- An M10 bolt clamps a rail to the front of a thin round column and is tightened to 25 N m from behind. The column would flatten under that pull; this part must carry it instead.
- Column: 50 mm outside, 1.5 mm wall, vertical. The front wall has an 11 mm bolt hole. The rear wall may be opened up to 17 mm.
- Behind the column sits a disc 3 mm thick, hollowed to the tube so that it can't turn. Its bore will be made to suit this part, which has to stay with it in the hand and end level with its outer face.
- The nut's bearing face is 14.6 mm in diameter.
- The user moves the joint to other heights, so this part comes out from behind.
- Indoors. Four per stand, 40,000 a year.

At 25 N m the bolt pulls about 12.5 kN. A plain tube round the bolt takes it from the nut to the inside of the front wall: 3 + 50 - 1.5 = 51.5 mm long. Stock S355 tube, 16 mm outside and 11 mm inside, passes the rear wall and clears the bolt. The stress is about 124 MPa at its thinnest section and 176 under the nut's face, against 355.

The front wall is curved, so a square end would touch only at its edges. The nose is milled to a 23.5 mm radius and beds fully on the bore.

It must then stay turned the right way. A flat, 1 mm deep and 3.5 mm long at the nut end, keys it in the disc. That end is also knurled, for a light press, and chamfered 0.3 mm. The tube is turned, milled and zinc plated.

CAD program (CadQuery, mm):

```python
"""Crush tube. Carries the rail bolt's pull across the upright; its nose fits the inside of the front wall, and the rear saddle keeps it turned so."""

import cadquery as cq

TUBE_D, TUBE_WALL = 50, 1.5
M10_CLEAR = 11
REAR_SADDLE_T = 3
CRUSH_D = 16
CRUSH_CHAMFER = 0.3
KEY_Y = 7
KEY_L = REAR_SADDLE_T + 0.5
CRUSH_L, NOSE_R = REAR_SADDLE_T + TUBE_D - TUBE_WALL, TUBE_D / 2 - TUBE_WALL  # from the cap nut to the upright's front wall

nose = (
    cq.Workplane("XZ")
    .moveTo(-NOSE_R, 0)
    .lineTo(NOSE_R, 0)
    .lineTo(NOSE_R, CRUSH_L - NOSE_R)
    .threePointArc((0, CRUSH_L), (-NOSE_R, CRUSH_L - NOSE_R))
    .close()
    .extrude(CRUSH_D, both=True)
)
key = (
    cq.Workplane("XY")
    .box(CRUSH_D, CRUSH_D, KEY_L, centered=(True, True, False))
    .translate((0, KEY_Y + CRUSH_D / 2, 0))
)

result = (
    cq.Workplane("XY")
    .circle(CRUSH_D / 2)
    .extrude(CRUSH_L + 1)
    .intersect(nose)
    .faces("<Z")
    .edges()
    .chamfer(CRUSH_CHAMFER)
    .cut(key)
    .faces("<Z")
    .workplane(origin=(0, 0, 0))
    .hole(M10_CLEAR)
)
```
